- Covers the back of a robot's upper arm, on the right and on the left.
- Datum: the arm's long axis at shoulder height. A front cover meets this one in the plane through that axis.
- Frame: two side plates, outer faces 37 mm either side of the middle. Each has M3 threads at 39 mm behind the axis and 180 mm down, and at 25 mm behind and 258 mm down.
- Inside is a 60 mm actuator. Its upper end is 34 mm behind the axis, 143 mm down. Its lower end swings out to about 55 mm behind.
- The frame enters through the top, between 50 mm behind and the seam.
- The shoulder ends 132 mm down. The arm, with its covers, twists under it by 90° either way.
- The elbow's axis is 320 mm down and must stay free.
- Painted yellow; it will be bumped.
- 200 a year, and one shape should fit both arms.

Made symmetrical about the arm's middle plane, one shape serves both sides. At 200 a year that justifies a mould. PC-ABS takes knocks and paint.

The tool opens to the back along a line that rises by 0.7°, which gives the level top and the blades' undersides their draft. The shape has nothing that hooks: 1.5° of draft on the flanks and a wall of 2.5 mm, but for the panels' rims. The screws come from the side, where bosses would need slides. Instead, blades run from the rear wall along the pull to each screw and lie on the side plates. Their holes, and the 7 mm holes in the skin for the heads, are drilled in a jig afterwards, so the mould has two halves and no slides.

The back bulges to 87 mm behind the axis, where the actuator swings. The lower edge stops 2 mm above the elbow's axis at the seam and rises toward the back. A panel raised by 1.5 mm marks each flank. With a plain core the wall there would be 4 mm, which is likely to sink and warp beside 2.5 mm. So the core is raised by 1.5 mm behind each panel, and the wall there is 2.5 mm too. The raised part stops 2.5 mm inside the panel's edge, which leaves 2.7 mm at the foot of the step; right up to the edge, it would leave 1 mm, and a bumped cover would crack there. Only at the seam does it run out to the end; this still draws, as it widens all the way to the seam. A rim of 4 mm stays inside the panel's edge, but it is only 2.5 mm wide.

The model, in FreeCAD:

```python
"""Triceps cover."""

import math

import FreeCAD as App
import Part
from FreeCAD import Vector

UPPER_ARM = 320
CLEAR = {3: 3.4}  # ISO 273
ARM_BAR = {"plate_y": (31, 37)}
ARM_BLOCK = {"back": -48, "front": 24}
ARM_COVER_SCREWS = ((-39, -180), (-25, -258))
SKIN = 2.5
SEAM = 0.6
DRAFT, RISE = 1.5, 0.7  # of the shells' flanks, and of the mould's pull, which gives their tops and edges their draft
UPPER_ARM_ROWS = ((-335, 50, -66, 43, 3.2), (-262, 52, -87, 48, 3.2), (-210, 56, -85, 55, 3.4), (-175, 57, -80, 57, 3.4), (-134, 57, -74, 55, 3.4))
ARM_PANEL = {"edge": ((0, -143), (30, -146, 6), (27, -232, 10), (0, -284), (-44, -268, 12), (-48, -147, 6)), "high": 1.5}  # raised on each flank of the upper arm
FAR = 400


def outline(*corners):
    """A face inside straight lines from corner to corner (x, y, radius)."""
    points = [Vector(c[0], c[1], 0) for c in corners]
    edges, stops = [], []
    for k, corner in enumerate(corners):
        p, r = points[k], corner[2] if len(corner) > 2 else 0
        a = (points[k - 1] - p).normalize()
        b = (points[(k + 1) % len(points)] - p).normalize()
        half = a.getAngle(b) / 2
        run = r / math.tan(half)
        middle = p + (a + b).normalize() * (r / math.sin(half) - r) if r else None
        stops.append((p + a * run, middle, p + b * run))
    for (first, middle, last), following in zip(stops, stops[1:] + stops[:1]):
        if middle is not None:
            edges.append(Part.Arc(first, middle, last).toShape())
        if (following[0] - last).Length > 1e-6:
            edges.append(Part.makeLine(last, following[0]))
    return Part.Face(Part.Wire(edges))


def side_prism(face, start, stop):
    """Stands a face up in XZ and extrudes it from y = start to y = stop."""
    upright = face.rotated(Vector(0, 0, 0), Vector(1, 0, 0), 90)
    return upright.translated(Vector(0, start, 0)).extrude(Vector(0, stop - start, 0))


def spline(points, start, end):
    """A cubic spline through points at parameters 0, 1, 2..., with exactly these derivatives at its ends."""
    ratios, slopes = [0], [start]
    for a, b in zip(points, points[2:]):
        ratios.append(1 / (4 - ratios[-1]))
        slopes.append(((b - a) * 3 - slopes[-1]) * ratios[-1])
    slopes.append(end)
    last = len(points) - 1
    for i in range(last - 1, 0, -1):
        slopes[i] = slopes[i] - slopes[i + 1] * ratios[i]
    poles = [points[0], points[0] + start * (1 / 3)]
    for i in range(1, last):
        poles.append(points[i] * 2 - points[i + 1] + (slopes[i] * 2 + slopes[i + 1]) * (1 / 3))
    poles += [points[-1] - end * (1 / 3), points[-1]]
    curve = Part.BSplineCurve()
    curve.buildFromPolesMultsKnots(poles, [4] + [1] * (last - 1) + [4], [float(k) for k in range(last + 1)], False, 3)
    return curve.toShape()


def section(z, half, back, front, n):
    """The outline at height z. n: 2 an ellipse, 3 full, 6 nearly square. It is widest at the parting, and narrows by the draft."""
    edges, taper = [], math.tan(math.radians(DRAFT))
    for high in (front, back):
        fine = []
        for k in range(201):
            t = k * math.pi / 200
            x = high * math.sin(t) ** (2 / n) if 0 < k < 200 else 0
            y = half * math.copysign(abs(math.cos(t)) ** (2 / n), math.cos(t))
            fine.append((x, y * (1 - taper * abs(x) / half)))
        run = [0]
        for a, b in zip(fine, fine[1:]):
            run.append(run[-1] + math.dist(a, b))
        points = [Vector(*fine[0], z)]
        for k in range(1, 16):
            s = run[-1] * k / 16
            i = sum(r <= s for r in run) - 1
            t = (s - run[i]) / (run[i + 1] - run[i])
            points.append(Vector(*(p + (q - p) * t for p, q in zip(fine[i], fine[i + 1])), z))
        points.append(Vector(*fine[-1], z))
        ways = [Vector(math.copysign(1, way * high), -taper, 0) * (run[-1] / 16) for way in (1, -1)]
        edges.append(spline(points, *ways))
    return Part.Wire(edges)


def closing(row, depth):
    """Rows that close the top over depth: flat with an edge of that radius."""
    z, half, back, front, n = row
    rows = []
    for f in (1, 0.99, 0.97, 0.93, 0.87, 0.8, 0.7, 0.6, 0.5, 0.4, 0.3, 0.2, 0.12):
        edge, rise = depth * (1 - f), depth * math.sqrt(1 - f * f)
        rows.append((z - depth + rise, half - edge, back + edge, front - edge, n))
    return rows


def even(rows):
    """Rows at even steps, on curves that pass through the given ones and never overshoot them."""
    steps = [math.hypot(b[0] - a[0], max(abs(v - u) for u, v in zip(a[1:4], b[1:4]))) for a, b in zip(rows, rows[1:])]
    rates = [[(v - u) / h for u, v in zip(a, b)] for a, b, h in zip(rows, rows[1:], steps)]
    slopes = [rates[0], *([2 * p * q / (p + q) if p * q > 0 else 0 for p, q in zip(a, b)] for a, b in zip(rates, rates[1:])), rates[-1]]
    out, count = [], min(max(round(sum(steps) / 11), 10), 28)
    for i in range(count):
        s, k = i * sum(steps) / (count - 1), 0
        while k < len(steps) - 1 and s > steps[k]:
            s, k = s - steps[k], k + 1
        t, h = s / steps[k], steps[k]
        out.append([(1 + 2 * t) * (1 - t) ** 2 * a + t * (1 - t) ** 2 * h * p + t * t * (3 - 2 * t) * b + t * t * (t - 1) * h * q
                    for a, b, p, q in zip(rows[k], rows[k + 1], slopes[k], slopes[k + 1])])
    return out


def lofted(rows, edge, wall=0.0):
    """A smooth upright solid through rows, closed at its top. With wall: the room inside, which runs past the open end."""
    rows = list(rows)
    if wall:
        near = [(rows[max(k - 1, 0)], rows[min(k + 1, len(rows) - 1)]) for k in range(len(rows))]
        rows = [(r[0], *(r[i] + wall * math.hypot(1, (b[i] - a[i]) / (b[0] - a[0])) * (-1 if i % 2 else 1) for i in range(1, 4)), r[4])
                for r, (a, b) in zip(rows, near)]
        rows[0] = (rows[0][0] - 1, *rows[0][1:])
        rows[-1] = (rows[-1][0] - wall, *rows[-1][1:])
    rows = rows[:-1] + closing(rows[-1], edge - wall)[:-3 if wall else None]
    return Part.makeLoft([section(*row) for row in even(rows)], True, False, False, 8)


COVER_FLOOR = SKIN


def tabs(y, points):
    """Blades that stand from the shell's end wall back to its screws, drafted for a pull that rises by RISE."""
    out, taper, climb = [], math.tan(math.radians(0.6)), math.tan(math.radians(2 * RISE))
    for side in (1, -1):
        for x, z in points:
            ends = []
            for run in (-7, 100):
                inner = side * (y + (3 - run) * taper)
                outer = side * (y + COVER_FLOOR + run * taper)
                top = z + 6 + run * climb
                corners = [Vector(x - run, inner, z - 6), Vector(x - run, outer, z - 6), Vector(x - run, outer, top), Vector(x - run, inner, top)]
                ends.append(Part.makePolygon(corners + corners[:1]))
            out.append(Part.makeLoft(ends, True, True))
    return out


def tab_holes(y, points):
    """Drilled after moulding: through each tab, and through the skin for the screw's head."""
    out = []
    for side in (1, -1):
        for x, z in points:
            way = Vector(0, side, 0)
            out.append(Part.makeCylinder(CLEAR[3] / 2, COVER_FLOOR + 2, Vector(x, side * (y - 1), z), way))
            out.append(Part.makeCylinder(7 / 2, 60 - COVER_FLOOR - 1, Vector(x, side * (y + COVER_FLOOR + 1), z), way))
    return out


def panel_core():
    """Where the core rises behind a panel: a wall's thickness inside its edge. The edges run straight on past the seam, so that the core draws."""
    a, b, c, d = (ARM_PANEL["edge"] * 2)[3:7]

    def past(p, q):
        return (-q[0] / 4, p[1] + (p[1] - q[1]) / 4)

    return outline(past(a, b), b, c, past(d, c)).makeOffset2D(-SKIN)


def panels(face, edge, wall=0.0):
    """The raised panels of both flanks, inside the outline of face."""
    raised = [(z, wide + ARM_PANEL["high"], *rest) for z, wide, *rest in UPPER_ARM_ROWS]
    body = lofted(raised, edge, wall)
    return [solid for s in (1, -1) for solid in body.common(side_prism(face, s * 30, s * 70)).Solids]


edge, z, plate = 7, -UPPER_ARM, ARM_BAR["plate_y"][1]
half = plate + 2

elbow = side_prism(outline((-100, z - 20), (-100, z + 16), (0, z + 2), (40, z + 104, 14), (100, z + 110), (100, z - 20)), -FAR, FAR)
right = ((ARM_BLOCK["back"] - 2, 1 - half, 4), (0, -half, 0), (ARM_BLOCK["front"] + 2, 1 - half, 4))
opening = outline(*right, *((x, -y, r) for x, y, r in reversed(right)))
opening = opening.translated(Vector(0, 0, -145)).extrude(Vector(0, 0, 25))

outside = lofted(UPPER_ARM_ROWS, edge).multiFuse(panels(outline(*ARM_PANEL["edge"]), edge)).removeSplitter()
outside = outside.cut(elbow)

room = lofted(UPPER_ARM_ROWS, edge, SKIN).multiFuse(panels(panel_core(), edge, SKIN)).removeSplitter()
for tab in tabs(plate, ARM_COVER_SCREWS):
    room = room.cut(tab)
room = room.fuse(opening).removeSplitter()

# What is cut from the cover to leave its back half
front_half = Part.makeBox(FAR, 2 * FAR, 2 * FAR, Vector(-SEAM / 2, -FAR, -FAR))

cover = outside.cut(front_half).cut(room)
for hole in tab_holes(plate, ARM_COVER_SCREWS):
    cover = cover.cut(hole)

result = cover.removeSplitter()
Part.show(result)
```
